Both legs of a 310 mm toy robot hang from one piece in the middle of its pelvis. Sizes run from the hip axis at the robot's middle plane.

- Hold a 5 mm steel shaft on the hip axis and a parallel 4 mm shaft 13 mm behind it. Neither may turn or slide. Both are knurled over their middle 16 mm.
- Carry a rocker that turns about the vertical through the datum. Its hub has an 8.2 mm bore and lies 9 to 16.8 mm below.
- Locate in a 5.2 mm hole in the pelvis floor, 17.2 to 19 mm below.
- Lie between the pelvis's front and back shells, which carry the piece round both shafts. Their saddles, 6.1 to 7.4 mm either side of the middle plane, have seats 9.4 mm high at the 5 mm shaft and 8.4 mm at the other.
- Stay within 21.8 mm of the middle plane, where the thighs begin.
- Withstand 490 N fore and aft on the rocker's pivot when a child forces a leg, and 8 N of weight on one leg, 42 mm out.
- Indoor use; 100,000 a year.

The shafts have to stay put without extra fasteners, so I press them in. Bores of 4.95 and 3.95 mm give 0.05 mm of grip, about 1% of strain on the larger one. PA6 is tough enough to live with that, and injection moulding suits the volume.

Two tubes, 43.2 mm long with walls of about 2 mm, carry the shafts, and a 3.2 mm web joins them. Cores from both ends would leave the bores in two halves that may not line up. They therefore stop 2 mm apart, and each seat is drilled through after moulding.

The rocker's pivot is an 8 mm post below the tubes. At 490 N it sees 490 / (8 × 7.8) = 8 MPa of bearing pressure. A 5 mm spigot in the pelvis floor supports its lower end, so the post is not a bare cantilever. Pockets from both sides leave a 2 mm web in the post and avoid a thick lump that would sink.

CAD program (CadQuery, mm):

```python
"""Hip plate. The origin is on the floor, 124 mm below the hip axis, in the robot's middle plane; x runs to its left, y backward and z up."""

import math
import cadquery as cq

WALL = 1.8
DRAFT = 1.0
PIN_DRAFT = 0.7
GAP = 0.1
GRIP = 0.05
FAR = 60  # well beyond the tubes' ends
LEAD = 0.3
HIP = (0, 124)
LINK_TOP = (13, 124)
HIP_SHAFT = (5, 110.6)
LINK_SHAFT = (4, 93)
HIP_WALL = 2.0
ROCKER_DROP = 11
ROCKER_PIVOT = (8, 5)
ROCKER_THICK = 4.0
TORSO_BOTTOM = 105
PELVIS_X = 21.5


def tan(degrees):
    return math.tan(math.radians(degrees))


def turned(at, profile):
    """A profile (x, radius) revolved about the shaft axis through at."""
    return cq.Workplane("XY", origin=(0, *at)).polyline(profile).close().revolve(360, (0, 0), (1, 0))


ROCKER_AT = (HIP[0], HIP[1] - ROCKER_DROP)
HIP_SEATS = [(HIP, HIP_SHAFT[0]), (LINK_TOP, LINK_SHAFT[0])]


def hip_tube(d, x):
    """The outer radius, at x, of the hip plate's tube for a shaft."""
    return d / 2 + HIP_WALL + (PELVIS_X - x) * tan(PIN_DRAFT)


def hip_plate_blank():
    pivot, spigot = ROCKER_PIVOT[0] / 2, ROCKER_PIVOT[1] / 2
    floor, end = TORSO_BOTTOM + WALL + 0.2, PELVIS_X + GAP
    shoulder = ROCKER_AT[1] + ROCKER_THICK / 2 + 0.2

    # two tubes for the shafts of the thighs and their links, and below them the rocker's pivot, cored from both sides
    plate = (
        cq.Workplane("YZ", origin=(0, (HIP[0] + LINK_TOP[0]) / 2, HIP[1]))
        .rect(LINK_TOP[0] - HIP[0], 3.2)
        .extrude(PELVIS_X - 0.2, taper=PIN_DRAFT)
        .mirror("YZ", union=True)
    )
    for at, d in HIP_SEATS:
        tip = hip_tube(d, end)
        plate = plate.union(turned(at, [(-end, 0), (-end, tip), (0, hip_tube(d, 0)), (end, tip), (end, 0)]))
    plate = plate.union(
        cq.Workplane("XZ")
        .polyline([
            (0, HIP[1] - 3),
            (pivot + 0.4, HIP[1] - 3),
            (pivot + 0.4, shoulder),
            (pivot, shoulder),
            (pivot, floor + LEAD),
            (pivot - LEAD, floor),
            (spigot, floor),
            (spigot, TORSO_BOTTOM + 0.4),
            (0, TORSO_BOTTOM + 0.4),
        ])
        .close()
        .revolve(360, (0, 0), (0, 1))
    )

    low, high = floor + 1.6, HIP[1] - 5.6
    pocket = (
        cq.Workplane("YZ", origin=(1, 0, (low + high) / 2))
        .sketch()
        .rect(3, high - low)
        .vertices()
        .fillet(1)
        .finalize()
        .extrude(5, taper=-DRAFT)
    )
    mouths = [
        turned(at, [(end - 0.6, 0), (end - 0.6, d / 2 - 0.12), (end + 0.1, d / 2 + 0.5), (end + 0.1, 0)])
        for at, d in HIP_SEATS
    ]
    for core in (pocket, *mouths):
        plate = plate.cut(core).cut(core.mirror("YZ"))
    return plate


# the holes are drilled through for the shafts
result = hip_plate_blank()
for at, d in HIP_SEATS:
    result = result.cut(cq.Workplane("YZ", origin=(0, *at)).circle((d - GRIP) / 2).extrude(FAR, both=True))
```
